This part is a wall-hung motor drive's air duct and carries its boards (mm; x, h from the middle of the housing without its earth tray, d from the wall). At d 88 it meets an 81 °C heat sink, h -105 to 45, with M4 threads at x ±60, h -98 and 38, and surrounds two modules within x -65 to 70, h -86 to 29; the power board at d 105.1 has M4 screws at x ±78, h -126 and 124, and at x 0, h 87 under a choke, stands on four spacers that pass through this part to the sink at x ±78, h -98 and 38, and takes two fan plugs from behind within x -71 to -41, h -118 to -108; eight 35 wide cans hang behind it at x ±19 and ±57, h 68 and 106. A drawer of 137 x 77.5 brings fans in from below, 75 m³/h of dusty air leaves above, a steel channel 167 wide closes the back, an earth plate lies below at d 106 and reaches the sink by a tongue 40 wide, h -147.5 to -91.5, the next housing joins at d 103 with 3.5 tapping screws at x ±54, h ±146, and 20,000 a year must fit 200 x 370.

Because the deck lies on a sink at 81 °C, I chose flame-retardant PC, which keeps its stiffness there with more margin than PC-ABS. Moulding puts duct, deck and posts in one piece.

The deck is 2.5 mm thick and keeps most of the duct's dust off the boards. Its window clears the modules by more than 1, and a wall 2 thick round it, up to d 103, is a barrier should a module burst. Eight collars, bored 36.8, surround the cans and stiffen the deck round the choke's post. All board posts end at d 105.1, so the board is screwed down flat.

Baffles at both ends of the sink fill the gaps beside the steel channel, where air would otherwise bypass the fins. The air leaves by two rows of 13 slots, 6 x 29, at 75 / 3600 / 0.0045 = 4.6 m/s. The fan drawer fits a recess below; a shallow tray carries the earth plate.

The model, in FreeCAD:

```python
"""Rear housing."""

import math
import FreeCAD as App
import Part
from FreeCAD import Vector

HALF_W, HALF_H, TRAY_H = 90, 155, 20
MID = TRAY_H + HALF_H
STEP_D = 88
REAR_D = 103
WALL, THIN, DRAFT, SHUT_OFF, SEAM = 2.5, 2, 0.5, 3, 0.5
SNUG = 0.05
CLOSE = 0.1
PLAY = 0.2
DECK_D = STEP_D + WALL
FRONT_NOTCH, DUCT_NOTCH = (75.3, 142, 4), (72.7, 131.2, 6.5)  # half the top, half the side, radius
NOTCH_LEAN = 5
CORNER_R = 2
DUCT_INSET = 2.8
INSIDE_R = 1.8
POCKET_R = 1.3
ROOT_R = 0.8
LIP_H = 2.5
LIP_INSET = 1.35
FAR, THROUGH = 200, 4  # how far cutters reach: past everything, through one wall
M4_HOLE = 4.5
BOSS, PILOT = 6.5, 2.3  # tapping screws 2.9
LARGE_BOSS = 7.5
LARGE_PILOT = 2.8
M4_BOSS, M4_INSERT, M4_INSERT_L = 10, 5, 8
EXHAUST_ROWS, EXHAUST_SLOT, EXHAUST_R, EXHAUST_PITCH, EXHAUST_COUNT = (19, 54.5), (6, 29), 1.5, 9.9, 13
SHEET = 1.5
LUG_X = 69
LUG_H = 127.5
LUG_GAP = 2.2
SINK_X = 82
SINK_L = 150
SINK_H = -30
PASTE = 0.1
MODULE_H = 17
BARRIER_X, BARRIER_H, BAFFLE_X = (-67, 72), (-87.5, 30), 88.8
SHOULDER_D = 6
SHOULDER_L = 2.1
POWER_D = STEP_D + PASTE + MODULE_H
POST_X = 78
POLE_PITCH = 18
POLE_H = -126
LOW_SPACERS, HIGH_SPACERS, TOP_POSTS, BLOCK_POSTS = ([(-POST_X, h), (POST_X, h)] for h in (-98, 38, 124, POLE_H))
DECK_SCREWS = [(x, h) for x in (-60, 60) for _, h in (LOW_SPACERS[0], HIGH_SPACERS[0])]
BOARD_RESTS = [(-2 * POLE_PITCH, POLE_H), (2 * POLE_PITCH, POLE_H)]
REST_D, REST_CORE, SPACER_SEAT = 7, 4, 12
CAP_D = 35
CAP_PITCH = 38
CAP_H = 68
COLLAR_D = 102
COLLAR, COLLAR_BORE = CAP_D + 5.6, CAP_D + 1.8  # snap-in cans are up to 1 over their size
CAPS = [(CAP_PITCH * (k - 1.5), CAP_H + CAP_PITCH * row) for row in range(2) for k in range(4)]
CHOKE_AT = (0, CAP_H + CAP_PITCH / 2)  # over a post of its own, between four cans
TRAY_X = 72.2
TRAY_D = (96.5, 108)
TRAY_RIM = 1.2
EARTH_D = 106
EARTH_H = -164
TONGUE_W, TONGUE_H, TRAY_HOLE = 40, (-147.5, -91.5), 7
EARTH_SCREWS, TRAY_SCREWS = ([(-x, EARTH_H), (x, EARTH_H)] for x in (18, 34))
FAN_SEAT = -153.5
FAN_FLANGE, FAN_OPENING = (68.5, (9, 86.5)), (67, (11.5, 84.5))  # half the width, and from what depth to what
LEAD_WAY_X, LEAD_WAY_H = (-72, -40), (-119, -107.3)  # the deck's window, 1 clear of the two plugs and their latches
BRIDGE_AT, BRIDGE, BRIDGE_EYE = (-27, -124), (8, 4, 3.6), (4, 1.8)  # for a cable tie 2.5 wide
LOOP_FENCE_X, LOOP_FENCE_H, LOOP_FENCE_D = (24, 60), -118, 77
HOUSING_SCREWS = [(x, h) for h in (-146, 146) for x in (-3 * POLE_PITCH, 3 * POLE_PITCH)]
WEB_T = 1.8
RIB_T = 1.3


def about(middle, size):
    return middle - size / 2, middle + size / 2


def grown(span, by):
    return span[0] - by, span[1] + by


def slope(angle):
    return math.tan(math.radians(angle))


def ring(corners, z, inset=0):
    """A closed wire at z round counterclockwise corners (x, y, radius), moved inwards by the inset."""
    up = Vector(0, 0, 1)
    points = [Vector(x, y, z) for x, y, _ in corners]
    bends = []
    for k, (_, _, radius) in enumerate(corners):
        before = (points[k] - points[k - 1]).normalize()
        after = (points[(k + 1) % len(points)] - points[k]).normalize()
        half = before.getAngle(after) / 2
        corner = points[k] + up.cross(before + after) * (inset / (1 + before.dot(after)))
        if radius:
            radius += -inset if before.cross(after).z > 0 else inset
        reach = radius * math.tan(half)
        middle = corner + (after - before).normalize() * (radius / math.cos(half) - radius)
        bends.append((corner - before * reach, middle, corner + after * reach))
    edges = []
    for k, (start, middle, end) in enumerate(bends):
        edges.append(Part.LineSegment(bends[k - 1][2], start).toShape())
        if corners[k][2]:
            edges.append(Part.Arc(start, middle, end).toShape())
    return Part.Wire(edges)


def prism(corners, zs, draft=0, inset=0):
    """A solid from the outline at zs[0] to zs[1], narrowing by the draft."""
    base = ring(corners, zs[0], inset)
    if not draft:
        return Part.Face(base).extrude(Vector(0, 0, zs[1] - zs[0]))
    end = ring(corners, zs[1], inset + abs(zs[1] - zs[0]) * slope(draft))
    return Part.makeLoft([base, end], True, True)


def rectangle(xs, ys, r=0):
    (left, right), (low, high) = sorted(xs), sorted(ys)
    return [(left, low, r), (right, low, r), (right, high, r), (left, high, r)]


def pad(xs, ys, zs, draft=0, r=0):
    """A rectangle at zs[0] extruded to zs[1], narrowing by the draft."""
    return prism(rectangle(xs, ys, r), zs, draft)


def pegs(places, diameter, zs, draft=0):
    """Circles at zs[0] extruded to zs[1], narrowing by the draft."""
    radius, length = diameter / 2, abs(zs[1] - zs[0])
    along = Vector(0, 0, 1 if zs[1] > zs[0] else -1)
    if not draft:
        return [Part.makeCylinder(radius, length, Vector(x, h, zs[0]), along) for x, h in places]
    end = radius - length * slope(draft)
    return [Part.makeCone(radius, end, length, Vector(x, h, zs[0]), along) for x, h in places]


def holes(part, places, diameter, zs, draft=0):
    return part.cut(pegs(places, diameter, zs, draft))


def join(part, pieces):
    return part.fuse(pieces).removeSplitter()


def round_floor(cutter, z):
    """Rounds a cutter all round its end at z."""
    return cutter.makeFillet(ROOT_R, [e for e in cutter.Edges if abs(e.CenterOfMass.z - z) < SNUG])


def pocket(xs, ys, zs, r=0):
    """A drafted cutter from zs[0] to its floor at zs[1], which is rounded all round."""
    return round_floor(pad(xs, ys, zs, DRAFT, r), zs[1])


def round_root(part, xs, ys, z):
    """Blends the rib within xs and ys into the face at z that it stands on."""
    (left, right), (low, high) = grown(xs, SNUG), grown(ys, SNUG)
    foot = App.BoundBox(left, low, z - SNUG, right, high, z + SNUG)
    return part.makeFillet(ROOT_R, [e for e in part.Edges if foot.isInside(e.CenterOfMass)])


def bosses(part, places, diameter, zs):
    """Drafted bosses, blended into the face at zs[0] that they stand on."""
    part = join(part, pegs(places, diameter, zs, DRAFT))
    centres = [Vector(x, h, zs[0]) for x, h in places]
    roots = [e for e in part.Edges if any((e.CenterOfMass - c).Length < SNUG for c in centres)]
    return part.makeFillet(ROOT_R, roots)


def outline(notch, inset):
    """The housing's cross-section: a rectangle whose corners are notched for the wall screws."""
    top, side, radius = notch
    lean = slope(NOTCH_LEAN)
    root = (top + (HALF_H - side - HALF_W * lean) * lean) / (1 - lean**2)
    corner_r = INSIDE_R + inset if inset else CORNER_R
    quarter = [(HALF_W, side, corner_r), (root, side + (HALF_W - root) * lean, radius), (top, HALF_H, corner_r)]
    half = quarter + [(-x, h, r) for x, h, r in reversed(quarter)]
    return half + [(-x, -h, r) for x, h, r in half]


def hull(notch, inset, ds):
    """The drafted body between two depths, narrowing from the first."""
    return prism(outline(notch, inset), ds, DRAFT, inset)


def top_slots(xs, depths, size, r):
    """Cutters for slots through the top wall."""
    wide, high = size
    length = THROUGH + 1
    slot = Part.makeBox(wide, length, high, Vector(-wide / 2, HALF_H + 1 - length, -high / 2))
    slot = slot.makeFillet(r, [e for e in slot.Edges if e.BoundBox.YLength > length - SNUG])
    return [slot.translated(Vector(x, 0, d)) for x in xs for d in depths]


def tray(inset, top, ds):
    """The earth tray's body, whose sides lean like the notches."""
    foot, low = TRAY_X - inset, inset - MID
    head = foot + (top - low) * slope(NOTCH_LEAN)
    return prism([(-foot, low, 0), (foot, low, 0), (head, top, 0), (-head, top, 0)], ds, DRAFT)


def duct():
    return round_floor(hull(DUCT_NOTCH, DUCT_INSET, (0, STEP_D)), STEP_D)


def board_room():
    return round_floor(hull(FRONT_NOTCH, WALL, (REAR_D + LIP_H, DECK_D)), DECK_D)


def bridge_eye():
    """The way for a tie under its bridge, and the window in the deck through which it is moulded."""
    (x, h), (wide, high) = BRIDGE_AT, BRIDGE_EYE
    flare = (WALL + high) * slope(SHUT_OFF)
    narrowing = (WALL + high) * slope(2 * DRAFT)
    ys = about(h, BRIDGE[1] + PLAY)
    window = ring(rectangle(about(x, wide), grown(ys, flare)), DECK_D)
    end = ring(rectangle(about(x, wide - 2 * narrowing), ys), STEP_D - high)
    return Part.makeLoft([window, end], True, True)


posts, spacers, tray_floor = TOP_POSTS + BLOCK_POSTS + [CHOKE_AT], LOW_SPACERS + HIGH_SPACERS, TRAY_D[0] + THIN

part = hull(DUCT_NOTCH, 0, (REAR_D, 0))
part = join(part, [hull(FRONT_NOTCH, 0, (REAR_D, STEP_D))])

# earth tray
part = join(part, [tray(0, 1 - HALF_H, (REAR_D, TRAY_D[0]))])
part = join(part, [tray(0, -HALF_H - PLAY, (REAR_D, TRAY_D[1]))])
part = part.cut(tray(TRAY_RIM, PLAY - HALF_H, (TRAY_D[1], tray_floor)))
part = bosses(part, TRAY_SCREWS, BOSS, (tray_floor, EARTH_D))
part = holes(part, TRAY_SCREWS, PILOT, (EARTH_D, TRAY_D[0] + 1), DRAFT)
part = holes(part, EARTH_SCREWS, TRAY_HOLE, (tray_floor, TRAY_D[0]))

# air duct behind the deck, board room before it
part = part.cut(duct())
part = join(part, [hull(FRONT_NOTCH, LIP_INSET, (REAR_D, REAR_D + LIP_H))])
part = part.cut(board_room())
for sx in (-1, 1):
    for sh in (-1, 1):
        part = part.cut(pad((sx * (LUG_X - LUG_GAP), sx * FAR), (sh * (LUG_H - LUG_GAP), sh * FAR), (0, SHEET)))

# fan opening and its seat
part = part.cut(pad(about(0, 2 * FAN_OPENING[0]), (-HALF_H, THROUGH - HALF_H), FAN_OPENING[1]))
part = part.cut(pad(about(0, 2 * (FAN_FLANGE[0] + PLAY)), (-HALF_H, FAN_SEAT), grown(FAN_FLANGE[1], PLAY)))

# baffles keep the air from passing outside the back plate's walls
part = join(part, [
    pad((side * (SINK_X + SHEET + PLAY), side * BAFFLE_X), about(h, WALL), (STEP_D, THIN), DRAFT)
    for side in (-1, 1) for h in about(SINK_H, SINK_L)
])

# flame barrier, and capacitor collars, which stiffen the deck under the choke's post
barrier = grown(BARRIER_X, THIN), grown(BARRIER_H, THIN)
part = join(part, [pad(*barrier, (DECK_D, REAR_D), DRAFT, CORNER_R + THIN)])
part = round_root(part, *barrier, DECK_D)
part = part.cut(pad(BARRIER_X, BARRIER_H, (REAR_D, STEP_D), DRAFT, CORNER_R))
part = join(part, pegs(CAPS, COLLAR, (DECK_D, COLLAR_D), DRAFT))
part = holes(part, CAPS, COLLAR_BORE, (COLLAR_D, STEP_D), DRAFT)

# posts for the power board and the middle housing
part = bosses(part, posts, M4_BOSS, (DECK_D, POWER_D))
part = holes(part, posts, M4_INSERT, (POWER_D, POWER_D - M4_INSERT_L))
part = holes(part, posts, M4_HOLE, (POWER_D - M4_INSERT_L, DECK_D), 2 * DRAFT)
part = bosses(part, BOARD_RESTS, REST_D, (DECK_D, POWER_D))
part = holes(part, BOARD_RESTS, REST_CORE, (POWER_D, DECK_D), DRAFT)
part = bosses(part, HOUSING_SCREWS, LARGE_BOSS, (DECK_D, REAR_D))
part = join(part, [
    pad(about(x, RIB_T), (h, (HALF_H - THIN) * h / abs(h)), (DECK_D, REAR_D - 1), DRAFT)
    for x, h in HOUSING_SCREWS
])
part = holes(part, HOUSING_SCREWS, LARGE_PILOT, (REAR_D, DECK_D), DRAFT)

# ways through the deck for screws, spacers, earth tongue and fan plugs
part = holes(part, DECK_SCREWS, M4_HOLE, (STEP_D, DECK_D))
part = holes(part, spacers, SHOULDER_D + SEAM, (STEP_D, DECK_D))
part = holes(part, spacers, SPACER_SEAT, (STEP_D + SHOULDER_L - CLOSE, DECK_D))
part = part.cut(pad(about(0, TONGUE_W + 3 * PLAY), grown(TONGUE_H, 2 * PLAY), (STEP_D, DECK_D)))
part = part.cut(pad(LEAD_WAY_X, LEAD_WAY_H, (STEP_D, DECK_D), r=CORNER_R))

# a bridge for the tie of the fans' harness, and a fence that keeps its slack from the sink and the fans' outlets
bridge = [about(middle, size) for middle, size in zip(BRIDGE_AT, BRIDGE)]
part = join(part, [pocket(*bridge, (STEP_D, STEP_D - BRIDGE[2]), POCKET_R)])
part = part.cut(bridge_eye())
fence = LOOP_FENCE_X, about(LOOP_FENCE_H, WEB_T)
part = join(part, [pad(*fence, (STEP_D, LOOP_FENCE_D), DRAFT, ROOT_R)])
part = round_root(part, *fence, STEP_D)
exhaust_xs = [EXHAUST_PITCH * (k - EXHAUST_COUNT // 2) for k in range(EXHAUST_COUNT)]
part = part.cut(top_slots(exhaust_xs, EXHAUST_ROWS, EXHAUST_SLOT, EXHAUST_R))

result = part
Part.show(result)
```
